Background: on the right side of a combat robot, the rear axle's outer end is tied to a standoff ahead of it.

Requirements, with places as (y, z) in mm, y toward the tail and z up from the ground:
- Hold a fixed axle of 11.98 diameter at (136.4, 36.5). It enters 5.35 deep from the inner face, and an 18 diameter spacer bears round it.
- Pass an M6 screw into a 12.7 diameter standoff at (87.5, 36.5).
- Lie flat between standoff and spacer on the inside and a skirt plate on the outside. M6 screws at 6 N m, through 6.6 holes in the skirt plate, clamp it to the standoff and to the axle's end; it is also held at two places farther forward.
- Stay inside the skirt plate's edge, which is rounded with radius 31 about the axle.
- Carry 1.9 kN at the axle when the wheel lands with 3 kN.
- Quantity: one a year.

Two holes 48.9 mm apart, with the load at one of them, call for a tapering bar. The end round the axle has a radius of 21 mm, the end round the standoff 12.5 mm, and straight tangents join them. The large end stays 10 mm inside the skirt's edge.

Laser-cut 6061-T6, 6.35 mm thick, is enough: the axle presses on its bore with about 35 N/mm². That bore is reamed to 12 mm for a close fit, with a 0.4 mm lead-in on both faces. The screw hole is a plain 6.6 mm.

The standoff's screw alone cannot keep the bar from turning: 1.9 kN at 48.9 mm makes 93 N m, and its clamp of about 5 kN holds only some 5 N m by friction. The skirt plate takes the load at the axle: about 1 kN by friction, and more once the axle's screw has slipped through its 0.3 mm of play and bears on the skirt plate's hole. So the link must not be run without the skirt plate.

Between the holes a four-cornered window saves weight. Its long sides run parallel to the outline and leave two arms 7.4 mm wide. Toward the axle hole 9.4 mm of metal remains.

The model, in build123d:

```python
"""Right rear link, drawn flat: x and y here are the brief's y and z, and the thickness runs along z."""

import math
from build123d import *

SIDE_PLATE = 6.35
LEAD_IN = 0.4
CLEAR = {3: 3.4, 4: 4.5, 5: 5.5, 6: 6.6}
WHEEL_D = 73
REAR_AXLE = (136.4, WHEEL_D / 2)
REAR_POST = (87.5, WHEEL_D / 2)
REAR_LINK_OUTLINE = [(*REAR_POST, 12.5), (*REAR_AXLE, 21)]
REAR_LINK_WINDOW = [(101, 32, 3), (118, 29, 3), (118, 44, 3), (101, 41, 3)]
BEARING_BORE = 12


def polar(radius, degrees):
    return Vector(radius, 0).rotate(Axis.Z, degrees)


def tangent(a, b):
    """Where an outline leaves circle a and where it meets circle b."""
    step = Vector(b[:2]) - Vector(a[:2])
    normal = math.degrees(math.atan2(step.Y, step.X) - math.acos((a[2] - b[2]) / step.length))
    return Vector(a[:2]) + polar(a[2], normal), Vector(b[:2]) + polar(b[2], normal), normal


def outline(circles):
    """A face bounded by arcs of the circles and the tangents between them."""
    runs = [tangent(a, b) for a, b in zip(circles, circles[1:] + circles[:1])]
    with BuildSketch() as sketch:
        with BuildLine():
            for (x, y, r), (_, met, arriving), (left, ahead, leaving) in zip(circles, runs[-1:] + runs, runs):
                turn = (leaving - arriving) % 360 - (360 if r < 0 else 0)
                if r:
                    ThreePointArc(met, Vector(x, y) + polar(r, arriving + turn / 2), left)
                Line(left, ahead)
        make_face()
    return sketch.sketch


def link_blank(shape, window, holes):
    with BuildSketch() as sketch:
        add(outline(shape))
        add(outline(window), mode=Mode.SUBTRACT)
        if holes:
            with Locations(holes):
                Circle(CLEAR[6] / 2, mode=Mode.SUBTRACT)
    return sketch.sketch


def axle_hole(axle):
    """Reamed, with a lead-in on both faces, so that either face can go inward."""
    with Locations(Pos(*axle, SIDE_PLATE), Pos(axle) * Rot(180, 0, 0)):
        CounterSinkHole(BEARING_BORE / 2, BEARING_BORE / 2 + LEAD_IN, SIDE_PLATE, 90)


with BuildPart() as part:
    extrude(link_blank(REAR_LINK_OUTLINE, REAR_LINK_WINDOW, [REAR_POST]), SIDE_PLATE)
    axle_hole(REAR_AXLE)

result = part.part
```
